Background: it closes the rear of a robot joint's motor, carries the rotor's second bearing and is the floor for the brake. z = 0 is the rear edge of the motor's sleeve, positive to the rear.

Requirements
- Sleeve: bore Ø76.1, outside Ø87.94, four M3 pillars on Ø82 at 45°; their feet stand at z = 2.5.
- Bearing 37 × 7, from z = −5.5 to 1.5, pressed in; shaft Ø25.
- The winding ends at z = −2.5 and is Ø55 inside. The rotor, Ø51, ends at z = −6.5.
- Brake solenoid on a face at z = 3: two M3 × 6 screws at x = −26.5, y = ±12, through 1.5 mm ears. Its pin takes 55 N sideways, 13.5 mm above the face.
- Three motor leads of 1.9 mm pass at (0, 33), in an insulating bush Ø5.
- 360 needed per year.

The bearing has to line up with its partner in the sleeve, so I turn its seat and the Ø76.04 pilot together, in 6061.

The bearing is 7 mm long, but only 4.5 mm fits between winding and brake with 1 mm of air kept over the winding. A boss Ø42 therefore reaches 4 mm forward inside the winding and stops 1 mm short of the rotor. Its wall is 2.5 mm. The seat is Ø36.99 for a light press, and a 1.5 mm lip, bored Ø33, stops the bearing at the rear.

Outside, a rim Ø87.7 × 2.5 rests on the sleeve under the pillars; inside Ø74 the plate rises to z = 3 for the solenoid. The M3 holes are tapped through the full 4.5 mm, so the screws use all of it and end flush, 1 mm off the winding. The pin's push loads a screw with only 55 × 13.5 / 24 = 31 N. A 5 mm hole takes the lead bush.

The part in FreeCAD (millimetres):

```python
"""Large end plate, at its height in the joint: the sleeve's rear edge, z = 0 in the brief, lies at z = 28.5 here."""

import math
import FreeCAD as App
import Part
from FreeCAD import Vector

SEAM_GAP = 0.5
SLIP = 0.06
BOND = 0.1
front = 60.5
band, floor = 11, 7
gear_length = 36
sleeve, stator, stator_length = 88, 76, 38
boss, web, stator_lift, winding_room, plate = 42, 8, -4, 1, 4.5  # its windings reach over both bearings' bosses
bearing_d, bearing_width = 37, 7
plate_rim, plate_hub = 2.5, 74
pillar, pillar_pcd = 3, 82
solenoid_at, solenoid_screw, solenoid_pitch = 26.5, 3, 24
lead_at, lead_hole = 33, 5
LIP = 1.5
MOTOR_PLUG = 90
BRAKE_PLUG = 180

# heights along the joint's axis
z_cup = -front - SEAM_GAP - band
z_output = z_cup + band + floor
z_gear = z_output + gear_length
z_web = z_gear + 2 + web
z_stator = z_web + stator_lift
z_pilot = z_stator + stator_length + winding_room
z_sleeve = z_pilot + 1.5
z_plate = z_pilot + plate
z_rear_bearing = z_plate - LIP - bearing_width
CLEAR = {2: 2.4, 2.5: 2.9, 3: 3.4, 4: 4.5, 5: 5.5, 6: 6.6, 8: 9, 10: 11, 12: 13.5}


def sin(a):
    return math.sin(math.radians(a))


def cos(a):
    return math.cos(math.radians(a))


def polar(r, a, z=0):
    return Vector(r * cos(a), r * sin(a), z)


def holes(places, d, depth):
    """Like holes that go into the faces at these places."""
    return [Part.makeCylinder(d / 2, depth + 0.3, at - Vector(0, 0, depth)) for at in places]


def turned(points):
    """Half the section of a round piece, from corners (diameter, z)."""
    corners = [Vector(d / 2, 0, z) for d, z in points]
    return Part.Face(Part.makePolygon(corners + corners[:1]))


def pillar_places(z):
    return [polar(pillar_pcd / 2, 45 + 90 * k, z) for k in range(4)]


def solenoid_places(z):
    return [polar(solenoid_at, BRAKE_PLUG, z) + polar(s * solenoid_pitch / 2, BRAKE_PLUG + 90) for s in (-1, 1)]


def lead_place():
    return polar(lead_at, MOTOR_PLUG, z_plate)


def end_plate_holes():
    thick = z_plate - z_pilot + 0.5
    return (holes(pillar_places(z_sleeve + plate_rim), CLEAR[pillar], plate_rim + 0.2)
            + holes(solenoid_places(z_plate), solenoid_screw, thick)
            + holes([lead_place()], lead_hole, thick))


rim, seat, pilot = z_sleeve + plate_rim, bearing_d - 0.01, stator + BOND - SLIP
chamfer = 0.3
section = turned([
    (seat, z_rear_bearing + chamfer), (seat + 2 * chamfer, z_rear_bearing),
    (boss - 2 * chamfer, z_rear_bearing), (boss, z_rear_bearing + chamfer), (boss, z_pilot),
    (pilot - 2 * chamfer, z_pilot), (pilot, z_pilot + chamfer), (pilot, z_sleeve),
    (sleeve - 0.3, z_sleeve), (sleeve - 0.3, rim),
    (plate_hub, rim), (plate_hub, z_plate),
    (bearing_d - 4, z_plate), (bearing_d - 4, z_plate - LIP), (seat, z_plate - LIP)])
end_plate = section.revolve(Vector(0, 0, 0), Vector(0, 0, 1), 360)

result = end_plate.cut(end_plate_holes())
Part.show(result)
```
